The base holds a small robot arm on its pedestal and houses the vertical axis's motor; heights are from the pedestal, radii from that axis. Four M12 bolts on a 250 mm square hold it; the drive drops onto a face at 214 (flange Ø194, pilot Ø160, eleven M6 and two 6 mm pins on Ø182) and hangs down to 51, up to Ø141 wide, and its motor must come out downward; the Ø298 shoulder turns from 291 up and meets an M12 stop bolt 165 behind the axis; a connector panel with eight M4, 186 wide from 5 to 186 high, stands 213 behind; a cover Ø226 and 2 mm thick closes the bottom, clear of the pedestal, with four M4 on Ø214; cables rise at radius 126 past a bracket (two M4, radius 93) into a tray (six M4, radius 113, height 211.5). Indoors it takes up to 1,100 N m of tilt and 568 N m of twist; 500 are needed a year.

A tilt of 1,100 N m over the 250 mm bolt square is 4.4 kN, or 2.2 kN on each of two bolts; across the diagonal one bolt takes 3.1 kN. Strength is easy; the shape decides. A column with a deck inside and a connector box behind is a casting, and 500 a year won't repay a die, so it is A356 aluminium in sand with one core.

It is cast on its side, so the flat faces along the pull lean 1.2° from the middle. The walls are 8 mm thick, and the column keeps the shoulder's Ø298. The foot is 300 mm square and 27 mm thick. Under the drive the ledge is 15 mm deep, which gives the M6 screws 2.5 diameters of thread. A slot 20 mm wide lets the cables up through the deck.

The bottom is open at Ø200, so the Ø141 end of the drive passes. Faces milled 155 mm from the axis, at the front and one side, let the arm be set square on its pedestal.

The part in CadQuery (millimetres):

```python
"""Base."""

import math
import cadquery as cq

STOCK = 2.5  # left on a casting for the cutter
DRAFT = math.tan(math.radians(1.2))
CAST_EDGE = 2  # the radius or bevel of a casting's bare edges
LEAD = 0.5  # lead-in of bores and spigots
PITCH = {4: 0.7, 12: 1.75}
TAP_DRILL = {4: 3.3, 12: 10.2}
COLUMN_R, BASE_HIGH, BASE_WALL = 149, 290, 8
FOOT_HALF, FOOT_T, FOOT_BOLTS, FOOT_HOLE, FOOT_SEAT, FOOT_SEAT_HIGH = 150, 27, 250, 14.5, 30, 26.5
DATUM, FRONT_DATUM_L, SIDE_DATUM_L, SIDE_DATUM_GAP = 155, 240, 25, 190
BOX_BACK, BOX_HALF, BOX_HIGH, BOX_SLOPE = 213, 96, 191, 0.1
STOP_R, LUG_R, LUG_HIGH, LUG_BLEND = 165, 15, 36, 10
HATCH_D, HATCH_PCD, HATCH_DEEP = 200, 214, 4.5
J1_SEAT, J1_DECK, J1_SLOT_R, J1_SLOT, J1_SLOT_W = 214, 212, 126, 36, 20  # the cartridge's seat, the deck, and the harness's slot in it
TRAY_FOOT = 211.5
TRAY_SCREWS_R = 113
PLATE_LOW = 5
PLATE_HIGH = 186
PLATE_SCREWS = [(y, z) for y in (-85, 0, 85) for z in (13, 96, 178) if (y, z) != (0, 96)]
PILOT_D, SEAT_D, MOUNT_PCD = 160, 198, 182  # the vertical axis's drive cartridge
LEDGE_T = 15
SEAT_DOWEL, SEAT_DOWEL_ANGLE = (6, 16), 105  # a round one and a diamond pin clock each gear case in its casting
TIE_HALF = 11
TIE_SCREWS = [(0, -5.5), (0, 5.5)]
BRACKET_SCREW_R = 93
BRACKET_FACE = 123


def polar(r, angle):
    return r * math.cos(math.radians(angle)), r * math.sin(math.radians(angle))


def ring(pcd, count, start=0):
    return [polar(pcd / 2, start + 360 * k / count) for k in range(count)]


def shifted(at, points):
    return [(at[0] + x, at[1] + y) for x, y in points]


def corners(x, y):
    return [(x, y), (-x, y), (-x, -y), (x, -y)]


def outline(work, points):
    """A closed wire through corners (x, y) or (x, y, radius)."""
    stops = []
    for before, here, after in zip(points[-1:] + points[:-1], points, points[1:] + points[:1]):
        p = cq.Vector(*here[:2])
        if len(here) == 2:
            stops.append([p])
            continue
        a, b = (cq.Vector(*before[:2]) - p).normalized(), (cq.Vector(*after[:2]) - p).normalized()
        half, r = a.getAngle(b) / 2, here[2]
        stops.append([p + a * (r / math.tan(half)), p + (a + b).normalized() * (r / math.sin(half) - r), p + b * (r / math.tan(half))])
    work = work.moveTo(stops[0][-1].x, stops[0][-1].y)
    for stop in stops[1:] + stops[:1]:
        work = work.lineTo(stop[0].x, stop[0].y)
        if len(stop) == 3:
            work = work.threePointArc((stop[1].x, stop[1].y), (stop[2].x, stop[2].y))
    return work.close()


def panel(x0, x1, y0, y1, r):
    return [(x0, y0, r), (x1, y0, r), (x1, y1, r), (x0, y1, r)]


def gable(x, half, low, high):
    """A section across X whose top leans down from the parting line y = 0 by the draft."""
    side = high - half * DRAFT
    return outline(cq.Workplane("YZ", origin=(x, 0, 0)), [(-half, low), (half, low), (half, side), (0, high), (-half, side)])


def spun(points):
    """The outline (radius, height, corner radius), revolved about Z."""
    return outline(cq.Workplane("XZ"), points).revolve(360, (0, 0, 0), (0, 1, 0))


def cylinders(z, points, d, high):
    return cq.Workplane("XY", origin=(0, 0, z)).pushPoints(points).circle(d / 2).extrude(high)


def blind(plane, points, d, deep, drill, drilled):
    """Blind holes down from the plane; drilled: how deep the drill's full diameter goes."""
    r, core = d / 2, drill / 2
    one = spun([(0, 0), (r, 0), (r, -deep), (core, -deep), (core, -drilled), (0, -drilled - core * math.tan(math.radians(20)))]).val()
    return cq.Workplane(plane).pushPoints(points).eachpoint(lambda loc: one.moved(loc), True)


def tapped(plane, points, d, deep):
    return blind(plane, points, d, deep, TAP_DRILL[d], deep + 2 * PITCH[d])


def top(x):
    return BOX_HIGH + BOX_SLOPE * (BOX_BACK + x)


# column and foot
lean = (FOOT_HALF - BOX_HALF) * DRAFT
edge = [(FOOT_HALF + FOOT_HALF * DRAFT, 0), (FOOT_HALF, FOOT_HALF, 8), (-FOOT_HALF, FOOT_HALF, 8), (-FOOT_HALF - 3 * lean, 0), (-FOOT_HALF, -FOOT_HALF, 8), (FOOT_HALF, -FOOT_HALF, 8)]
plan = outline(cq.Workplane("XY", origin=(0, 0, -20)), edge).extrude(400)
column = spun([(0, -9), (COLUMN_R + 9, -9), (COLUMN_R + 9, FOOT_T - 4), (COLUMN_R, FOOT_T - 1, 8), (COLUMN_R, BASE_HIGH + 9), (0, BASE_HIGH + 9)])
half_foot = (
    gable(-170, 170, -15, FOOT_T + FOOT_BOLTS / 2 * DRAFT)
    .extrude(340)
    .intersect(plan)
    .intersect(cq.Workplane("XY").box(400, 200, 100, centered=(True, False, True)))
)
half_foot = half_foot.edges().filter(lambda e: e.Center().z > 20 and e.Center().y > 1).fillet(CAST_EDGE)
base = column.intersect(plan).union(half_foot).union(half_foot.mirror("XZ"))

# connector box
flare = [(-112, BOX_HALF, 25), (-100, BOX_HALF + 12), (-90, BOX_HALF)]
box_plan = [(-BOX_BACK - 20, BOX_HALF), *flare, *[(x, -y, *r) for x, y, *r in flare[::-1]], (-BOX_BACK - 20, -BOX_HALF)]
roof = cq.Solid.makeLoft([gable(x, 120, -30, top(x) + 2).val() for x in (-80, -BOX_BACK - 30)])
box = outline(cq.Workplane("XY", origin=(0, 0, -20)), box_plan).extrude(300).intersect(cq.Workplane(obj=roof))
box = box.edges().filter(lambda e: e.Center().z > BOX_HIGH - 9 and abs(e.Center().y) > BOX_HALF - 1 and e.Center().x < -101).fillet(5)
bevels = (  # cast bevels, in which the connector plate's face runs out
    cq.Workplane("XY")
    .pushPoints([(-BOX_BACK - 1.5, y) for y in (-BOX_HALF, BOX_HALF)])
    .polygon(4, 2 * CAST_EDGE * math.sqrt(2))
    .extrude(BASE_HIGH, both=True)
)
base = base.union(box).cut(bevels)

# lug of the stop bolt
lug = (
    cq.Workplane("XY", origin=(-STOP_R + LUG_R, 0, BASE_HIGH - LUG_HIGH))
    .box(4 * LUG_R, 2 * LUG_R, LUG_HIGH + 20, centered=(True, True, False))
    .edges("|Z and <X")
    .fillet(LUG_R - 0.5)
)
lug = lug.faces("<Z").edges().filter(lambda e: e.Center().x < -STOP_R + 2 * LUG_R).fillet(9)
lug = (
    cq.Workplane("XY", origin=(0, 0, BASE_HIGH - 2 * LUG_HIGH))
    .circle(COLUMN_R)
    .extrude(2 * LUG_HIGH + 20)
    .union(lug)
    .edges(cq.selectors.BoxSelector((-COLUMN_R - 1, -LUG_R - 1, BASE_HIGH - LUG_HIGH - 4), (-COLUMN_R + 2, LUG_R + 1, BASE_HIGH + 19)))
    .fillet(LUG_BLEND)
)
base = base.union(lug)

# the front datum, bevelled on top
under_bevel = (
    cq.Workplane("XY", origin=(0, 0, -600))
    .polyline([(0, 0), (-300 * DRAFT, 300), (-100, 300), (-100, -300), (-300 * DRAFT, -300)])
    .close()
    .extrude(1200)
    .rotate((0, 0, 0), (0, 1, 0), -45)
    .translate((DATUM, 0, FOOT_T - 5 - CAST_EDGE / 2))
)
base = base.union(gable(145, FRONT_DATUM_L / 2, -9, FOOT_T - 5).extrude(25).intersect(under_bevel))

for x in (-1, 1):  # side datum pads
    at = cq.Plane((x * (SIDE_DATUM_GAP + SIDE_DATUM_L) / 2, FOOT_HALF - 1, FOOT_T / 2), (-1, 0, 0), (0, 1, 0))
    pad = outline(cq.Workplane(at), panel(-SIDE_DATUM_L / 2, SIDE_DATUM_L / 2, -9, 9, 2)).extrude(DATUM + 2 - FOOT_HALF + 1, taper=2)
    base = base.union(pad)

# mounting face, top face, datums and connector plate face
base = base.intersect(cq.Workplane("XY", origin=(-BOX_BACK, -DATUM, 0)).box(BOX_BACK + DATUM, 2 * DATUM, BASE_HIGH, centered=False))

# the room inside
inner, pilot = COLUMN_R - BASE_WALL, PILOT_D / 2 - STOCK
base = base.cut(spun([
    (0, -9), (HATCH_D / 2, -9), (HATCH_D / 2, 13, 3), (inner, 13, 8), (inner, J1_DECK - 8, 6), (104, J1_DECK - 8, 5),
    (98, J1_SEAT - LEDGE_T, 3), (pilot, J1_SEAT - LEDGE_T, 3), (pilot, J1_SEAT + STOCK), (97.5, J1_SEAT + STOCK),
    (101, J1_DECK, 3), (inner, J1_DECK, 6), (inner, BASE_HIGH + 9), (0, BASE_HIGH + 9),
]))
box_room = cq.Solid.makeLoft([
    outline(cq.Workplane("YZ", origin=(x, 0, 0)), panel(-BOX_HALF + BASE_WALL, BOX_HALF - BASE_WALL, 9, high, 8)).val()
    for x, high in ((-BOX_BACK + 10, BOX_HIGH - 7), (-95, BOX_HIGH + 2))
])
base = base.cut(cq.Workplane(obj=box_room))
box_mouth = panel(-BOX_HALF + 18, BOX_HALF - 18, PLATE_LOW + 15, PLATE_HIGH - 15, 10)
base = base.cut(outline(cq.Workplane("YZ", origin=(-BOX_BACK - 10, 0, 0)), box_mouth).extrude(22))

# hatch recess and screws
base = base.cut(cylinders(0, [(0, 0)], HATCH_PCD + 14, HATCH_DEEP))
base = base.cut(cylinders(HATCH_DEEP, ring(HATCH_PCD, 4, 45), 4, 9))

# foot bolts and their seats
base = base.cut(cylinders(0, corners(FOOT_BOLTS / 2, FOOT_BOLTS / 2), FOOT_HOLE, FOOT_T + 1))
base = base.cut(cylinders(FOOT_SEAT_HIGH, corners(FOOT_BOLTS / 2, FOOT_BOLTS / 2), FOOT_SEAT, 3))

# cartridge seat and pilot, bolts and dowels
deck = cq.Plane((0, 0, J1_SEAT), (-1, 0, 0), (0, 0, 1))
base = base.cut(spun([
    (0, J1_SEAT - LEDGE_T - 2), (PILOT_D / 2, J1_SEAT - LEDGE_T - 2), (PILOT_D / 2, J1_SEAT - LEAD), (PILOT_D / 2 + LEAD, J1_SEAT),
    (SEAT_D / 2, J1_SEAT), (SEAT_D / 2, J1_SEAT + STOCK + 1), (0, J1_SEAT + STOCK + 1),
]))
base = base.cut(cylinders(J1_SEAT - LEDGE_T - 1, ring(MOUNT_PCD, 12, 180)[1:], 6, LEDGE_T + 1))
dowel_deep = SEAT_DOWEL[1] / 2 + 1
base = base.cut(blind(deck, ring(MOUNT_PCD, 2, SEAT_DOWEL_ANGLE), SEAT_DOWEL[0], dowel_deep, SEAT_DOWEL[0] - 0.2, dowel_deep + 1))

# harness slot
low, high = 180 - J1_SLOT / 2, 180 + J1_SLOT / 2
slot_in, slot_out = J1_SLOT_R - J1_SLOT_W / 2, J1_SLOT_R + J1_SLOT_W / 2
low_tip, = shifted(polar(J1_SLOT_R, low), [polar(J1_SLOT_W / 2, low - 90)])
high_tip, = shifted(polar(J1_SLOT_R, high), [polar(J1_SLOT_W / 2, high + 90)])
slot = (
    cq.Workplane("XY", origin=(0, 0, J1_SEAT - 12))
    .moveTo(*polar(slot_out, low))
    .threePointArc((-slot_out, 0), polar(slot_out, high))
    .threePointArc(high_tip, polar(slot_in, high))
    .threePointArc((-slot_in, 0), polar(slot_in, low))
    .threePointArc(low_tip, polar(slot_out, low))
    .close()
    .extrude(16)
)
base = base.cut(slot)

# bracket seat and screws
bracket_seat = cq.Workplane("XY", origin=(-BRACKET_FACE, -TIE_HALF - 6, J1_SEAT)).box(
    BRACKET_FACE - BRACKET_SCREW_R + 4, 2 * (TIE_HALF + 6), STOCK + 1, centered=False
)
base = base.cut(bracket_seat)
base = base.cut(tapped(deck, shifted((BRACKET_SCREW_R, 0), TIE_SCREWS), 4, 10))

# tray feet and screws
TRAY_SCREWS = ring(2 * TRAY_SCREWS_R, 6, 30)
base = base.cut(cylinders(TRAY_FOOT, TRAY_SCREWS, 14, 2))
base = base.cut(cylinders(TRAY_FOOT - 8, TRAY_SCREWS, 4, 8))

# stop bolt
base = base.cut(tapped(cq.Plane((0, 0, BASE_HIGH), (1, 0, 0), (0, 0, 1)), [(-STOP_R, 0)], 12, 23))

# connector plate screws
rear = cq.Plane((-BOX_BACK, 0, 0), (0, -1, 0), (-1, 0, 0))
base = base.cut(tapped(rear, PLATE_SCREWS, 4, 7))

result = base
```
